If a lump jams the stirrer in a drone's granule hopper, the drive must let go before its gearbox, rated at 5 N m, is harmed. This part carries the stirrer on the gearbox's round shaft, which is 7.95 mm across and 19 mm long from its shoulder, the datum. A coiled pin, 1.5 x 14 mm, crosses the shaft 6 mm up and must be the only thing that turns this part; it breaks at 4.2 to 5 N m. The stirrer is 2 mm sheet, rests on the shoulder and has a hole 15.2 mm across with two flats 11.2 mm apart. A 12 mm washer is screwed tight on the shaft's end. After a break the shaft spins inside this part, among fertiliser dust. One per aircraft, 20,000 a year.

Any friction on the shaft would add to the pin's breaking torque, so this hub must be free in every other way. I ream its bore to 8 mm, for 0.05 mm of play with grease. Its length runs from 0.3 mm above the shoulder to 0.3 mm below the washer, so the tight screw never clamps it.

Outside it is 15 mm across. At the foot two flats, 11 mm apart and 2 mm high, enter the stirrer's hole. The full round above them sits 0.3 mm over the sheet and keeps it down. They overlap the sheet by 1.7 mm, less a 0.4 mm chamfer at the foot. With 0.1 mm of play a side, they touch it only at two opposite corners. At 5 N m these yield until about 1.8 mm of each edge bears, which is 2.9 mm² a corner, with 8.4 mm between the two forces: 5,000 / (2.9 x 8.4) = 205 MPa, the yield point of the stirrer's 304 steel. Each flat reaches 5.1 mm either way from its middle, so the corners bed in by 0.1 x 1.8 / (5.1 - 1.8) = 0.055 mm and then hold.

The cross hole is 1.5 mm and runs right through. The 14 mm pin ends 0.5 mm inside each mouth, so nothing sticks out, and its stubs can be punched through. I turn the hub from 303 bar, which cuts cleanly, then mill the flats and drill the cross hole in a jig.

The model, in FreeCAD:

```python
"""Stirrer hub. Its flats turn the stirrer. It sits greased on the reducer's round shaft, so that the shear pin alone drives it"""

import FreeCAD as App
import Part
from FreeCAD import Vector

SHEET_T = 2
STIRRER_HUB = (15, 11)
STIRRER_PLAY = 0.3
OUTPUT_D = 8
OUTPUT_LONG = 19
OUTPUT_LEAD_IN = 0.4
STIRRER_HUB_TOP = OUTPUT_LONG - STIRRER_PLAY
SHEAR_PIN_D = 1.5
SHEAR_PIN_Z = 6


def edges_at(shape, z):
    """The edges that lie level at a height."""
    return [edge for edge in shape.Edges if abs(edge.CenterOfMass.z - z) < 0.01]


ALONG_Y = Vector(0, 1, 0)

(d, across), foot, lead = STIRRER_HUB, STIRRER_PLAY, OUTPUT_LEAD_IN
hub = Part.makeCylinder(d / 2, STIRRER_HUB_TOP - foot, Vector(0, 0, foot))
hub = hub.cut(Part.makeCylinder(OUTPUT_D / 2, OUTPUT_LONG + 1, Vector(0, 0, 0)))
hub = hub.cut(Part.makeCylinder(SHEAR_PIN_D / 2, d + 2, Vector(0, -d / 2 - 1, SHEAR_PIN_Z), ALONG_Y))
hub = hub.Solids[0]
hub = hub.makeChamfer(lead, edges_at(hub, foot))
for side in (1, -1):
    corner = Vector(-d / 2, side * (across + d) / 2 - d / 2, 0)
    hub = hub.cut(Part.makeBox(d, d, SHEET_T + STIRRER_PLAY, corner))

result = hub
Part.show(result)
```
